Inside an optical tester a long light bar shines backwards across the top of a stone. Its front and top need a shield, so that stray light does not reach the operator and tools do not hit the bar.

Datum: the deck, under the middle of the bar; y runs back. The bar is 692 long, 24 deep and 30 high, with its centre at z = 87. At each end a bracket 2 thick and 40 deep holds it. The stone's front face is at y = 34 and its top at z = 95; light must pass freely over it. Ahead of the bar 90 mm of deck is free, and the deck may be tapped there. Beyond the left bracket there is free deck too.

The shield must come off from above without disturbing the bar. It bears no load but a resting hand. Clean indoor air, 60 a year.

The shield must cover front and top, leave the back open and be fixed where a driver can reach.

One piece of 1.2 mm DC01 is laser cut and folded four times. The top is 60 deep at z = 104; it passes 0.8 mm over the bar and stops 12 mm short of the stone. At 690 long the cover drops between the two brackets with 1 mm at each end.

From the top a 35 mm brow comes down. The sheet then steps back 15 mm, runs to the deck and turns forward as a 30 mm foot. Half of that foot lies ahead of the brow, so its screw is reached straight from above. The folds also stiffen the long sheet.

At the left the foot runs on as a 22 mm ear, 8 mm ahead of the bracket, and takes the second screw. Both holes are 5.5 for M4 screws, which leaves room to shift the cover between the brackets.

The model, in CadQuery:

```python
"""Light cover; z = 0 is the deck, x = 0 the middle of the bar, and y = 0 the brow's front face, 38 ahead of the bar's middle."""

import cadquery as cq

SKIN = 1.2
EDGE_BREAK = 0.3  # on the cut edges that a hand meets; the flat blank is brushed to it on both sides
COVER_L = 690
COVER_H = 104
COVER_BROW = 35
COVER_STEP = 15
COVER_TOP, COVER_FOOT, COVER_EAR = 60, 30, 22
COVER_HOLES = [(x, -9) for x in (-(COVER_L + COVER_EAR) / 2, 325)]  # both are reached from above
FREE = {3: 3.4, 4: 4.5, 5: 5.5, 6: 6.6, 8: 9}


def round_bends(body, points, radius):
    """Fillets the edges along x that pass through those (y, z) points."""
    edges = [body.edges(cq.selectors.NearestToPointSelector((0, y, z))).val() for y, z in points]
    return body.newObject(edges).fillet(radius)


def across(edge):
    """Whether the edge is cut through the sheet."""
    return abs(edge.Length() - SKIN) < 0.001


brow, toe = COVER_H - COVER_BROW, COVER_STEP - COVER_FOOT

# The two sides of the folded sheet, as (y, z)
front = [(COVER_TOP, COVER_H), (0, COVER_H), (0, brow), (COVER_STEP, brow), (COVER_STEP, SKIN), (toe, SKIN)]
back = [
    (COVER_TOP, COVER_H - SKIN),
    (SKIN, COVER_H - SKIN),
    (SKIN, brow + SKIN),
    (COVER_STEP + SKIN, brow + SKIN),
    (COVER_STEP + SKIN, 0),
    (toe, 0),
]

part = (
    cq.Workplane("YZ")
    .workplane(offset=-COVER_L / 2)
    .polyline(front + back[::-1])
    .close()
    .extrude(COVER_L)
)
# Bend radii are one thickness inside, two outside
part = round_bends(part, back[1:3] + front[3:5], SKIN)
part = round_bends(part, front[1:3] + back[3:5], 2 * SKIN)

ear = (
    cq.Workplane("XY")
    .box(COVER_EAR, COVER_STEP - 5 - toe, SKIN, centered=False)
    .translate((-COVER_L / 2 - COVER_EAR, toe, 0))
)
part = part.union(ear)

# Both edges of every face that is cut through the sheet
part = (
    part.faces()
    .filter(lambda face: any(across(edge) for edge in face.Edges()))
    .edges()
    .filter(lambda edge: not across(edge))
    .chamfer(EDGE_BREAK)
)

holes = cq.Workplane("XY").pushPoints(COVER_HOLES).circle(FREE[5] / 2).extrude(SKIN)

result = part.cut(holes)
```
